A fire monitor's water passes through a short horizontal pipe between two bought elbows, 76 mm outside with 3 mm walls, whose ends face each other 106 mm apart on one axis. Measured from the first elbow, a 14 mm tube for a pressure sensor enters the top at 36 mm, and two 5 mm plates that carry a control box are welded to one side, starting at 27 and 93 mm. The pipe holds water or foam at up to 1.0 MPa. The jet's recoil bends it with 95 N m at the first elbow, rising to 200 N m at the second: sideways when the jet is level, up and down when it points straight up. A level jet also twists it with 190 N m. It stands outdoors, and 300 are needed a year.

The elbows settle the section: 76 mm outside and 70 mm inside, so that the water meets no step. I use 304 tube, which welds to stainless fittings and stands water and foam. It is cut and faced to 106 mm in the lathe, where each end gets a 0.8 mm outside bevel for the butt weld and a 0.3 mm break at the bore.

Pressure gives a hoop stress of 1.0 × 70/(2 × 3) = 12 MPa. The section modulus is 12.1 cm³, so bending adds 200/12.1 = 17 MPa and the twist gives 8 MPa of shear. A thicker wall would gain nothing.

The sensor hole is 14.25 mm, an easy fit for the tube before welding, and goes through the top wall only. With the jet straight up, the bending there is about 131 N m, or 11 MPa, which leaves ample room for the stress rise at the hole's edge. The side plates need no feature in the pipe.

The model, in CadQuery:

```python
"""Cross pipe. Bevelled for welding, like the elbows. Drawn along z from the first elbow's end, with the top of the pipe toward +x."""

import cadquery as cq

FINE_BREAK = 0.3
PIPE_D, PIPE_WALL, BEND_R, WELD_BEVEL = 76, 3, 95, 0.8  # EN 10253 elbows, type 3D
PIPE_BORE = PIPE_D - 2 * PIPE_WALL
HUB_END = 67
NECK_END = -39
TILT_X = BEND_R - NECK_END
LOOP_X = TILT_X + HUB_END
PORT_X = 131
STALK_HOLE = 14.25

CROSS_L = LOOP_X - BEND_R
STALK_ENTRY = cq.Workplane("YZ", origin=(PIPE_D / 2, 0, PORT_X - BEND_R))

pipe = (
    cq.Workplane("XY")
    .circle(PIPE_D / 2)
    .circle(PIPE_BORE / 2)
    .extrude(CROSS_L)
    .faces("|Z")
    .edges(cq.selectors.RadiusNthSelector(1))
    .chamfer(WELD_BEVEL)
    .faces("|Z")
    .edges(cq.selectors.RadiusNthSelector(0))
    .chamfer(FINE_BREAK)
    .cut(STALK_ENTRY.circle(STALK_HOLE / 2).extrude(-4 * PIPE_WALL))
)

result = pipe
```
